Two headlamps lead a classroom robot car, so they meet the wall first. This part carries them on the deck's nose.

Datum: the deck's top face at the middle of its front edge; y runs rearward.
- Deck: 3 mm thick, two 3.4 mm holes at x ±14, y 7.5. Its underside can be reached with a spanner.
- Lamps: two 5 mm LEDs, 8.6 mm long, flange 5.8 mm across and 1 mm thick, two legs at 2.54 mm pitch leaving rearward.
- A circuit board starts at y 28; the leads need the space before it.
- Crash: 150 N rearward on one LED's dome.
- Knock: 45 N rearward on the part's top edge.
- Indoors, stored at up to 50 °C.
- 200 a year, without tooling.

A glued LED would be pushed out backwards by 150 N, so the crash must end on solid material. Each LED enters from the front into a 6.1 mm seat, and its flange bears on a shoulder slotted for the legs. The flange is 0.3 mm loose in the seat, so a drop of glue keeps the LED from falling out forwards. About 18 mm² carries the blow, at 8 MPa. A boss backs each shoulder, and a 3 mm rib beside it leads the force into the foot.

The bracket is a 40 x 17 mm plate, 3.4 mm thick, on a foot 13 mm long and 5 mm high. The 45 N knock gives 7 MPa at the plate's root. I print it solid in PETG, standing on its foot, so that the foot bends along its layers.

The lamps sit 9.5 mm up, in line with the bolts. One crash pulls its bolt with about 150 x 9.5 / 5.5 = 260 N. The bosses leave no way in from above, so hexagon heads slide into channels from the rear. The channels also stop them turning while the nuts are tightened below.

The part in build123d (millimetres):

```python
"""Lamp bracket. Origin: the middle of its front lower edge."""

from build123d import *

BASE = (Align.CENTER, Align.CENTER, Align.MIN)
SIDES = (-1, 1)  # right, left
M3_CLEAR = 3.4
M3_NUT = (5.5, 2.4)
HEX_HEAD_H = 2
LEAD_IN = 0.4
DECK_FRONT = -41
LAMP_W, LAMP_H, LAMP_T, FOOT_L, FOOT_H = 40, 17, 3.4, 13, 5
LAMP_X = 14
LAMP_Z = 9.5
LAMP_SCREW_Y = -33.5
LED_SEAT = 6.1
LED_DEEP = 4.4
LED_BOSS, LED_SHOULDER, LED_SLOT = 9.4, 2.2, (6.2, 1.4)  # a boss behind each lamp, slotted for its legs, takes a crash on its dome
LAMP_RIB = 3  # a rib beside each boss leads the blow into the foot
LAMP_SINK, HEAD_PLAY = 2, 0.2  # the bolts' heads slide into channels under the bosses


def both(x, y):
    return [(s * x, y) for s in SIDES]


LAMP_SCREWS = both(LAMP_X, LAMP_SCREW_Y)


def across(x):
    """The plane square to the part's x axis, at that x; its own x is the part's y."""
    return Plane.YZ.offset(x)


def along(y):
    """The plane square to the part's y axis, at that y, facing rearward; its own x is the part's -x."""
    return Plane(origin=(0, y, 0), x_dir=(-1, 0, 0), z_dir=(0, 1, 0))


front, bolts = (Align.CENTER, Align.MIN, Align.MIN), [(x, y - DECK_FRONT) for x, y in LAMP_SCREWS]
with BuildPart() as bracket:
    Box(LAMP_W, LAMP_T, LAMP_H, align=front)
    Box(LAMP_W, FOOT_L, FOOT_H, align=front)
    chamfer(bracket.edges().group_by(Axis.Z)[-1], LEAD_IN)

    # Seats of two 5 mm LEDs: they go in from the front, and their flanges bear on a shoulder
    with BuildSketch(along(LAMP_T)) as bosses:
        with Locations(both(LAMP_X, FOOT_H)):
            Rectangle(LED_BOSS, LAMP_Z - FOOT_H + LED_BOSS / 2, align=(Align.CENTER, Align.MIN))
        fillet(bosses.vertices().group_by(Axis.Y)[-1], 3)
    extrude(amount=LED_DEEP + LED_SHOULDER - LAMP_T)
    for side in SIDES:
        with BuildSketch(across(side * (LAMP_X - LED_BOSS / 2))):
            Polygon((LAMP_T, FOOT_H), (FOOT_L, FOOT_H), (LED_DEEP + LED_SHOULDER, LAMP_Z + 1.5), (LAMP_T, LAMP_Z + 1.5), align=None)
        extrude(amount=-side * LAMP_RIB)
    with Locations([along(0) * Pos(*at) for at in both(LAMP_X, LAMP_Z)]):
        Cylinder(LED_SEAT / 2, LED_DEEP, align=BASE, mode=Mode.SUBTRACT)
        with Locations((0, 0, LED_DEEP)):
            Box(*LED_SLOT, LED_SHOULDER, align=BASE, mode=Mode.SUBTRACT)
    chamfer(bracket.edges().filter_by(GeomType.CIRCLE).group_by(Axis.Y)[0], 0.2)

    # Channels, open to the rear, that keep the bolts from turning
    with BuildSketch(Plane.XY.offset(FOOT_H - LAMP_SINK)):
        with Locations(bolts):
            RegularPolygon((M3_NUT[0] + HEAD_PLAY) / 2, 6, major_radius=False, rotation=30)
            Rectangle(M3_NUT[0] + HEAD_PLAY, FOOT_L, align=front[:2])
    extrude(amount=HEX_HEAD_H + HEAD_PLAY, mode=Mode.SUBTRACT)
    with BuildSketch():
        for x, y in bolts:
            SlotCenterPoint((x, FOOT_L), (x, y), M3_CLEAR)
    extrude(amount=FOOT_H, mode=Mode.SUBTRACT)
    chamfer([e for e in bracket.edges().filter_by(Axis.Z).group_by(Axis.Y)[-1] if abs(e.center().X) < LAMP_W / 2 - 1], LEAD_IN)

result = bracket.part
```
